- Main housing of a 10:1 planetary gearhead, and its mounting flange. 300 a year.
- Datum: the rear face; distances run forward.
- Rear: an adapter spigot of 45 mm, 7 long, and four M4 screws on a 52 mm circle, reaching 5 in. They stand 90 degrees apart, the first 12 degrees clockwise of the top, seen from the front.
- Three planets, 44 teeth, module 0.5, shift -0.5, orbit 13.75 from the axis between 22 and 33.5. They need a fixed ring of 99 teeth and span 50 mm.
- Two tapered bearing cups, 52 mm: 42.75 to 55.75 and 57.75 to 70.75. Seal 52 × 5, from 76 to 81.
- Machine plate at 61: bore 60 H7, 20 deep, M5 threads on a 68 mm circle. Screw heads, 8.5 mm across, sit behind the flange.
- Output load 2,500 N across at 95, 2,300 N rearward, ring torque 12 N m, peak 29.
- Holds oil; coolant outside.

Ring, bearings and pilot must be coaxial, so they belong in one part. I turn it from 42CrMo4 with those seats in one chucking, and cut and harden the ring's teeth in place. Steel also allows the thin walls that the screw heads force. They reach in to 29.75 mm, so the barrel narrows there to 57.5 mm, leaving 2.75 mm round the rear cup.

The planets span 50 mm and can't pass the 45 mm rear bore. They enter from the front through the 52 mm bearing bore, and a taper leads them into the ring. Reliefs of 50.5 mm at both ends of the teeth give the cutter room.

A circlip groove between the cups takes thrust both ways. It is 55 mm across and lies under the 6 mm flange, where the wall is thickest. The flange is 62 mm square, with 5.5 mm holes and a 59.98 mm pilot. Oil goes in through an M5 plug on top. Four recesses are milled round the rear end, at 45 degrees to the flange's sides.

CAD program (CadQuery, mm):

```python
"""Gear housing; z runs forward from its rear face.

MESH_X and MID_CLIP_X count from the adapter's rear face, ADAPTER_L further back.
"""

from math import acos, cos, degrees, pi, radians, sin, tan
import cadquery as cq

EDGE = 0.5  # lead-in chamfer
BREAK = 0.3  # chamfer at the bearing bore's mouth; lands() trims it to 0.22 at the shoulder
N7 = 0.02
CLEARANCE = {2: 2.2, 2.5: 2.7, 3: 3.4, 4: 4.5, 5: 5.5}  # holes for screws, ISO 273
CORNERS = (45, 135, 225, 315)


def polar(radius, angle):
    return radius * cos(radians(angle)), radius * sin(radians(angle))


def lands(start, *rows, bore=False, edge=EDGE):
    """Half profile (radius, z) of stepped diameters with chamfered edges; a row is (diameter, z of its end)."""
    way, points = (1 if bore else -1), []
    for k, (d, end) in enumerate(rows):
        steps = [way * (rows[n][0] - d) / 2 if 0 <= n < len(rows) else d for n in (k - 1, k + 1)]
        first, last = (round(max(min(edge, 0.3 * step, 0.3 * (end - start)), 0), 2) for step in steps)
        points += [(d / 2 + way * first, start)] * bool(first) + [(d / 2, start + first), (d / 2, end - last)]
        points += [(d / 2 + way * last, end)] * bool(last)
        start = end
    return points


OUTPUT_BEARING = (25, 52, 16.25)
CUP_L = 13
CLIP_BORE_52 = (55, 2, 6.7, 4.7, 2.5)
CLIP_PLAY = 0.05
MODULE, PRESSURE_ANGLE, SUN_TEETH, PLANET_TEETH, SHIFT, THINNING = 0.5, 20, 11, 44, 0.5, 0.008
RING_TEETH = SUN_TEETH + 2 * PLANET_TEETH
RING_TIP_D, RING_ROOT_D = 48.2, MODULE * (RING_TEETH + 2.5 - 2 * SHIFT)
RING_RELIEF_D, RING_RELIEF_L = 50.5, 2  # diameter on both sides of the ring's teeth, length behind them; the front relief runs on to the bearing bore
MESH_X = 36
MESH_W = 11.5
ADAPTER_L = 14
GEAR_SPIGOT_D = 45
ADAPTER_HOLES = [polar(26, a) for a in (78, 168, 258, 348)]
ADAPTER_THREAD = 6
GEAR_D, GEAR_BARREL_L, GEAR_FLANGE, GEAR_FLANGE_T, GEAR_CORNER_D, GEAR_PILOT_D, GEAR_PILOT_L = 59, 55, 62, 6, 84, 60, 20
OUTPUT_FLANGE = (GEAR_FLANGE, 82, 3)  # side, circle over the corners, blend
GEAR_WAIST_D, GEAR_WAIST_FROM, GEAR_TAPER_L, GEAR_BLEND = 57.5, 41, 3, 1
GEAR_L = GEAR_BARREL_L + GEAR_FLANGE_T + GEAR_PILOT_L
GEAR_HOLES, HOLE_CHAMFER = [polar(68 / 2, a) for a in CORNERS], 118
RECESS_R, RECESS_FLOOR, RECESS_L = 30, 24.5, 18
OIL_PLUG_AT = 12
OIL_PLUG_D = 5
OIL_SEAT_D = 10
OIL_SEAT_R = 27.5
MID_CLIP_X = 69.75  # the circlip between the cups' thick faces takes the thrust both ways, clear of both cages
RING_FROM, RING_TO, GEAR_PILOT_FIT = MESH_X + EDGE - ADAPTER_L, MESH_X + MESH_W - ADAPTER_L, GEAR_PILOT_D - 0.02
GEAR_OUT = lands(0, (GEAR_D, GEAR_BARREL_L), (GEAR_CORNER_D, GEAR_BARREL_L + GEAR_FLANGE_T), (GEAR_PILOT_FIT, GEAR_L))
GEAR_WAIST = [(GEAR_D / 2, GEAR_WAIST_FROM), (GEAR_WAIST_D / 2, GEAR_WAIST_FROM + GEAR_TAPER_L), (GEAR_WAIST_D / 2, GEAR_BARREL_L)]
RING_RELIEF = (RING_RELIEF_D, RING_FROM - RING_RELIEF_L, RING_RELIEF_L)
GEAR_IN = [*lands(0, (GEAR_SPIGOT_D, RING_RELIEF[1]), bore=True)[:2], (GEAR_SPIGOT_D / 2, RING_RELIEF[1]), (RING_TIP_D / 2 - 0.15, RING_RELIEF[1]),
           (RING_TIP_D / 2 - 0.15, RING_TO - 1), (RING_RELIEF_D / 2, RING_TO),  # lead-in for the planets
           *lands(RING_TO, (RING_RELIEF_D, MID_CLIP_X - CUP_L - ADAPTER_L), (OUTPUT_BEARING[1] - N7, GEAR_L), bore=True, edge=BREAK)[2:]]
GEAR_CLIP_GROOVE = (CLIP_BORE_52[0], MID_CLIP_X - ADAPTER_L, CLIP_BORE_52[1] + CLIP_PLAY)


def square_bar(side, corner_d, blend):
    """Square bar with its corners turned to a diameter, longer than the housing at both ends."""
    base = cq.Workplane("XY", origin=(0, 0, -GEAR_L))
    turned = base.circle(corner_d / 2).extrude(3 * GEAR_L)
    return base.rect(side, side).extrude(3 * GEAR_L).intersect(turned).edges("|Z").fillet(blend)


def gear_outline(plane, teeth, root_d, tip_d, shift, thinning):
    """Involute teeth, each flank as one arc; the first tooth lies on x."""
    alpha, pitch_r = radians(PRESSURE_ANGLE), MODULE * teeth / 2
    base_r = pitch_r * cos(alpha)
    thickness = MODULE * (pi / 2 + 2 * shift * tan(alpha)) - thinning

    def half_angle(r):
        roll = acos(min(base_r / r, 1))
        return degrees(thickness / 2 / pitch_r + tan(alpha) - alpha - tan(roll) + roll)

    root_r, tip_r, step = root_d / 2, tip_d / 2, 360 / teeth
    flank_r = root_r + (tip_r - root_r) * 0.5 ** 1.6
    outline = plane.moveTo(*polar(root_r, -half_angle(root_r)))
    for middle in (k * step for k in range(teeth)):
        outline = (
            outline
            .threePointArc(polar(flank_r, middle - half_angle(flank_r)), polar(tip_r, middle - half_angle(tip_r)))
            .threePointArc(polar(tip_r, middle), polar(tip_r, middle + half_angle(tip_r)))
            .threePointArc(polar(flank_r, middle + half_angle(flank_r)), polar(root_r, middle + half_angle(root_r)))
            .threePointArc(polar(root_r, middle + step / 2), polar(root_r, middle + step - half_angle(root_r)))
        )
    return outline.close()


def ring_gaps():
    """The room inside the ring gear's teeth."""
    plane = cq.Workplane("XY", origin=(0, 0, RING_FROM))
    outline = gear_outline(plane, RING_TEETH, RING_TIP_D, RING_ROOT_D, -SHIFT, -THINNING)
    return outline.extrude(RING_TO - RING_FROM, combine=False)


housing = (
    cq.Workplane("XZ")
    .polyline([*GEAR_OUT[:2], *GEAR_WAIST, *GEAR_OUT[3:], *GEAR_IN[::-1]])
    .close()
    .revolve(360, (0, 0, 0), (0, 1, 0))
)
# blend between the waist and the flange
housing = housing.edges(
    cq.selectors.BoxSelector(
        (-GEAR_D / 2, -GEAR_D / 2, GEAR_BARREL_L - 1), (GEAR_D / 2, GEAR_D / 2, GEAR_BARREL_L + 1), boundingbox=True
    )
).fillet(GEAR_BLEND)
housing = housing.intersect(square_bar(*OUTPUT_FLANGE))

for d, start, width in (RING_RELIEF, GEAR_CLIP_GROOVE):
    housing = housing.cut(cq.Workplane("XY", origin=(0, 0, start)).circle(d / 2).extrude(width))

# four recesses round the rear end
housing = housing.cut(
    cq.Workplane("XY").polarArray(RECESS_FLOOR + RECESS_R, CORNERS[0], 360, 4).circle(RECESS_R).extrude(RECESS_L)
)

# screw holes, countersunk from the flange's rear face
flange_rear = cq.Workplane(cq.Plane(origin=(0, 0, GEAR_BARREL_L), xDir=(1, 0, 0), normal=(0, 0, -1)))
housing = (
    housing.copyWorkplane(flange_rear)
    .pushPoints(GEAR_HOLES)
    .cskHole(CLEARANCE[5], CLEARANCE[5] + 2 * EDGE, HOLE_CHAMFER, GEAR_L)
)

housing = housing.cut(cq.Workplane("XY").pushPoints(ADAPTER_HOLES).circle(4 / 2).extrude(ADAPTER_THREAD))

# oil plug, with a flat seat
oil_plug = cq.Workplane(cq.Plane(origin=(0, GEAR_D / 2, OIL_PLUG_AT), xDir=(0, 0, 1), normal=(0, 1, 0)))
housing = (
    housing.copyWorkplane(oil_plug)
    .pushPoints([(0, 0)])
    .cboreHole(OIL_PLUG_D, OIL_SEAT_D, GEAR_D / 2 - OIL_SEAT_R, GEAR_D / 4)
)

housing = housing.cut(ring_gaps())

result = housing
```
